The wrist of a 20 kg robot arm swings in a fork and holds the gears that turn the tool. Origin where the bend axis (x) crosses the tool axis (z, tool toward −z); mm.
- Fork: cheeks 92 apart, back wall 117 from the bend axis; swing ±150°.
- Left, bend reducer's output, face at x −42: 68 across, eight M8 on 40, spigot 20 × 7, 6 mm dowel at radius 28. Peak 137 N m. Its screws go in from inside.
- Right, at x 44: hollow journal with a 54 spigot, 6 long, six M4 on 62; a bevel gear lies behind it.
- Below: bearing cartridge, 38 across, flange seat at z −38, four M3 on 47.
- Lower still: output unit, pilot 76, flange against z −71.8, four M5 on a 71 square.
- Two grease rooms, each to be filled and vented.
- A clip for hoses in front, M5.
- Also in front, two 4 mm holes, 6 deep, for the gauges that set the zeros of bend and twist: x 30, at z 0 and z −46.
- Coolant mist outside.

Build rate: 300 a year.

Four close seats must lie true on two crossing axes round one gear mesh, and the walls must hold grease. I mill the housing from a block of 6061-T6: it has no pores, needs no pattern, and its seats are reached from either side and from below. The front and the top take only small holes.

It is 88 mm wide, which leaves 2 mm to each cheek. The upper end is round, 44 mm about the bend axis, and the lower corners swing at √(71.8² + 44²) = 84 mm, well clear of the back wall.

The right bore runs at 54 mm through to x −32. It takes the journal and also the eight M8 heads, which need 40 + 13 = 53. The 10 mm wall left there carries the bend torque: 8 × 20 kN × 0.15 × 20 mm = 480 N m by friction. The spigot centres the joint, so the dowel enters a slot that points at the axis and only clocks it.

The 76 mm pocket leaves 6 mm walls. Four M6 sealing screws serve the two grease rooms.

The part in build123d (millimetres):

```python
"""Wrist housing."""

import math
from typing import NamedTuple
from build123d import *

PITCH = {3: 0.5, 4: 0.7, 5: 0.8, 6: 1, 8: 1.25, 10: 1.5, 12: 1.75, 16: 2}
TAP_DRILL = {3: 2.5, 4: 3.3, 5: 4.2, 6: 5, 8: 6.8, 10: 8.5, 12: 10.2, 16: 14}
CLEARANCE = {3: 3.4, 4: 4.5, 5: 5.5, 6: 6.6, 8: 9, 10: 11, 12: 13.5, 16: 18}
DRILL_POINT = 140
STOCK = 3  # what faced() takes off above its plane unless told; this part tells it
LEAD_IN = 0.5
DOWEL = (6, 16)
DOWEL_PRESS = 0.03
DOWEL_SLOT = 7  # beside a close pilot the dowel enters a slot so long, which points at the axis
ZERO_PIN = 4  # each axis but the shoulder has a hole in either link, and a gauge with two pins enters both at its zero
FINE_PITCH = 1.5  # of fine threads; this part has none


class StrainWave(NamedTuple):  # z = 0 on the seat, output toward +z
    od: float
    flange: tuple
    pcd: float
    screw: int
    body: float
    ends: tuple
    face: float
    output: float
    output_pcd: float
    output_screws: int
    output_thread: int
    ratio: int


BEND_REDUCER = StrainWave(107, (-9, 0), 96, 4, 86, (-22, 10), 14, 68, 40, 8, 8, 80)
BEND_SPIGOT = 20, 7  # in the middle of its output
WRIST_HALF, WRIST_CORNER, CAP_Z, CAP_SCREWS = 44, 4, (-77, -101), 71
WRIST_ROOM, WRIST_LEFT_WALL = 54, -32
CLAMP_GAP = 0.2  # inside the output unit, between its cap and the flange that meets this housing: left open, so that the screws clamp the unit's bearing
CUP_GREASE_Z = -63
CARTRIDGE_D = 38
CARTRIDGE_Z = -38
CARTRIDGE_PCD = 47
TRUNNION_PCD = 62
SLEEVE_D = 76
SLEEVE_FLANGE = 5


def facing(origin, normal, x=None):
    """A plane that looks along normal."""
    return Plane(origin, x_dir=x or ((0, 1, 0) if normal[0] else (1, 0, 0)), z_dir=normal)


def polar(r, angle):
    return r * math.cos(math.radians(angle)), r * math.sin(math.radians(angle))


def circle_of(count, pcd, start=0):
    return [polar(pcd / 2, start + 360 * k / count) for k in range(count)]


def corners(width, height, x=0, y=0):
    return [(x + i * width / 2, y + j * height / 2) for i, j in ((-1, -1), (1, -1), (1, 1), (-1, 1))]


UP = (0, 0, 1)
DOWN = (0, 0, -1)
RIGHT = (1, 0, 0)
LEFT = (-1, 0, 0)
FRONT = (0, 1, 0)


class Holes(NamedTuple):
    """Equal holes at spots of a plane that looks out of the metal. A seat has a flat floor, and a face takes off what stands above the plane."""

    kind: str
    plane: Plane
    spots: list
    d: float
    depth: float
    thread: float = 0
    lead_in: float = 0
    above: float = 0
    fine: bool = False

    def places(self, lift=0):
        return [self.plane.location * Pos(x, y, lift) for x, y in self.spots]

    def slot_ends(self):
        reach = (DOWEL_SLOT - self.d) / 2
        return [[tuple(v * (1 + side * reach / math.hypot(*spot)) for v in spot) for side in (-1, 1)] for spot in self.spots]

    def pitch(self):
        return FINE_PITCH if self.fine else PITCH[self.d]

    def drill(self):
        if self.kind == "tap":
            return self.d - FINE_PITCH if self.fine else TAP_DRILL[self.d]
        return self.d - (0.2 if self.d > ZERO_PIN else 0.1) * (self.kind == "ream")


CENTRE = [(0, 0)]


def drilled(plane, spots, d, depth):
    return Holes("drill", plane, spots, d, depth)


def reamed(plane, spots, d, depth):
    return Holes("ream", plane, spots, d, depth)


def tapped(plane, spots, m, thread, fine=False):
    return Holes("tap", plane, spots, m, thread + 2 * PITCH[m], thread, fine=fine)


def seat(plane, d, depth, lead_in=LEAD_IN, spots=CENTRE):
    return Holes("seat", plane, spots, d, depth, lead_in=lead_in)


def faced(plane, d, above=STOCK, spots=CENTRE):
    return Holes("face", plane, spots, d, 0, above=above)


def dowel_hole(holes, plane, depth, place=Location()):
    """For the free end of the dowel that those holes keep; place: where their piece lies."""
    return reamed(plane, [tuple(plane.to_local_coords((place * p).position))[:2] for p in holes.places()], round(holes.d), depth)


def slotted(holes):
    """Those dowel holes drawn out toward the origin of their plane: the pilot there centres the piece, and the dowel only clocks it."""
    return holes._replace(kind="slot")


def zero_hole(point, way):
    return reamed(facing(point, way, RIGHT), CENTRE, ZERO_PIN, 6)


def outline(points, plane=Plane.XY):
    """A closed sketch through (u, v), or (u, v, radius) where the corner is rounded."""
    with BuildSketch(plane) as sketch:
        turn = sum(a[0] * b[1] - a[1] * b[0] for a, b in zip(points, [*points[1:], points[0]]))
        Polygon(*[p[:2] for p in (points if turn > 0 else points[::-1])], align=None)
        for u, v, radius in (p for p in points if len(p) == 3):
            fillet(sketch.vertices().sort_by_distance((u, v, 0))[0], radius)
    return sketch.sketch


def half_section(profile):
    return outline(profile, Plane.XZ)


def turned(profile):
    """A body of revolution about z through (r, z)."""
    with BuildPart() as part:
        revolve(half_section(profile), Axis.Z)
    return part.part


def hole_profile(holes):
    r, top = holes.d / 2, max(holes.above, 0.01)
    if holes.kind in ("seat", "face"):
        mouth = [(r + holes.lead_in + top, top), (r, -holes.lead_in)] if holes.lead_in else [(r, top)]
        return [(0, top), *mouth, (r, -holes.depth), (0, -holes.depth)]
    drill, under = holes.drill() / 2, {"tap": holes.thread, "ream": holes.depth - 1}.get(holes.kind, 0)
    step = [(r, top), (r, -under), (drill, -under)] if under else [(r, top)]
    return [(0, top), *step, (drill, -holes.depth), (0, -holes.depth - drill / math.tan(math.radians(DRILL_POINT / 2)))]


def slot_sketch(holes):
    with BuildSketch(holes.plane) as slots:
        for spot, (_, end) in zip(holes.spots, holes.slot_ends()):
            SlotCenterPoint(spot, end, holes.d)
    return slots.sketch


def cut(*features):
    """Takes these holes out of the part that is being built."""
    for holes in features:
        if holes.kind == "slot":
            extrude(slot_sketch(holes), -holes.depth, mode=Mode.SUBTRACT)
            continue
        tool = turned(hole_profile(holes))
        add([place * tool for place in holes.places()], mode=Mode.SUBTRACT)


def on_plane(edges, axis, at):
    return edges.filter_by(lambda e: all(abs(tuple(e @ t)["XYZ".index(axis)] - at) < 1e-4 for t in (0, 0.3, 0.6)))


WRIST_SIDES = facing((-WRIST_HALF, 0, 0), LEFT), facing((WRIST_HALF, 0, 0), RIGHT)
WRIST_SEAT = faced(WRIST_SIDES[0].offset(-2), BEND_REDUCER.output + 2, 2)
WRIST_PILOT = reamed(facing((WRIST_LEFT_WALL, 0, 0), RIGHT), CENTRE, BEND_SPIGOT[0], WRIST_HALF + WRIST_LEFT_WALL + 2)
BEND_PIN = reamed(Plane.XY.offset(BEND_REDUCER.face), [polar(28, 22.5)], DOWEL[0] - DOWEL_PRESS, 11)  # in the reducer
WRIST_PIN = slotted(dowel_hole(BEND_PIN, WRIST_SEAT.plane, 7, facing((0, 0, 0), RIGHT).location))
WRIST_HOLES = drilled(WRIST_SIDES[0].offset(-2), circle_of(BEND_REDUCER.output_screws, BEND_REDUCER.output_pcd), CLEARANCE[BEND_REDUCER.output_thread], WRIST_HALF + WRIST_LEFT_WALL)
WRIST_BORE = seat(WRIST_SIDES[1], WRIST_ROOM, WRIST_HALF - WRIST_LEFT_WALL)
TRUNNION_THREADS = tapped(WRIST_SIDES[1], circle_of(6, TRUNNION_PCD), 4, 13)
SLEEVE_UNDER = CAP_Z[0] + CLAMP_GAP
WRIST_END = SLEEVE_UNDER + SLEEVE_FLANGE
SLEEVE_POCKET = seat(facing((0, 0, WRIST_END), DOWN), SLEEVE_D, CARTRIDGE_Z - WRIST_END, 1)
CARTRIDGE_BORE = seat(facing((0, 0, CARTRIDGE_Z), DOWN), CARTRIDGE_D, -CARTRIDGE_Z - 17)
CARTRIDGE_THREADS = tapped(CARTRIDGE_BORE.plane, circle_of(4, CARTRIDGE_PCD, 45), 3, 8.5)
CAP_THREADS = tapped(facing((0, 0, WRIST_END), DOWN), corners(CAP_SCREWS, CAP_SCREWS), 5, 14)
WRIST_FRONT = facing((0, WRIST_HALF, 0), FRONT, LEFT)
WRIST_GREASE = [tapped(plane, spots, 6, 8)._replace(depth=19) for plane, spots in ((WRIST_FRONT, [(14, 0), (-SLEEVE_D / 4, CUP_GREASE_Z), (SLEEVE_D / 4, CUP_GREASE_Z)]), (facing((0, 0, WRIST_HALF), UP), [(10, 0)]))]
WRIST_CLIP = tapped(facing((30, WRIST_HALF, -22), FRONT, LEFT), CENTRE, 5, 10)
WRIST_ZEROS = [zero_hole((x, WRIST_HALF, z), FRONT) for x, z in ((30, 0), (30, -46))]  # of bend and twist


def wrist_outline(plane):
    with BuildSketch(plane) as side:
        add(outline(corners(2 * WRIST_HALF, -WRIST_END + 1, y=(WRIST_END - 1) / 2)))
        Circle(WRIST_HALF)
    return side.sketch


with BuildPart() as wrist:
    extrude(wrist_outline(Plane.YZ), WRIST_HALF, both=True)
    fillet([e for x in (-WRIST_HALF, WRIST_HALF) for e in on_plane(wrist.edges(), "X", x) if e.center().Z > WRIST_END], WRIST_CORNER)
    split(bisect_by=CAP_THREADS.plane, keep=Keep.BOTTOM)
    cut(WRIST_SEAT, WRIST_HOLES, WRIST_BORE, TRUNNION_THREADS, SLEEVE_POCKET, CARTRIDGE_BORE, CARTRIDGE_THREADS, CAP_THREADS)
    cut(WRIST_PILOT, WRIST_PIN, *WRIST_GREASE, WRIST_CLIP, *WRIST_ZEROS)

result = wrist.part
```
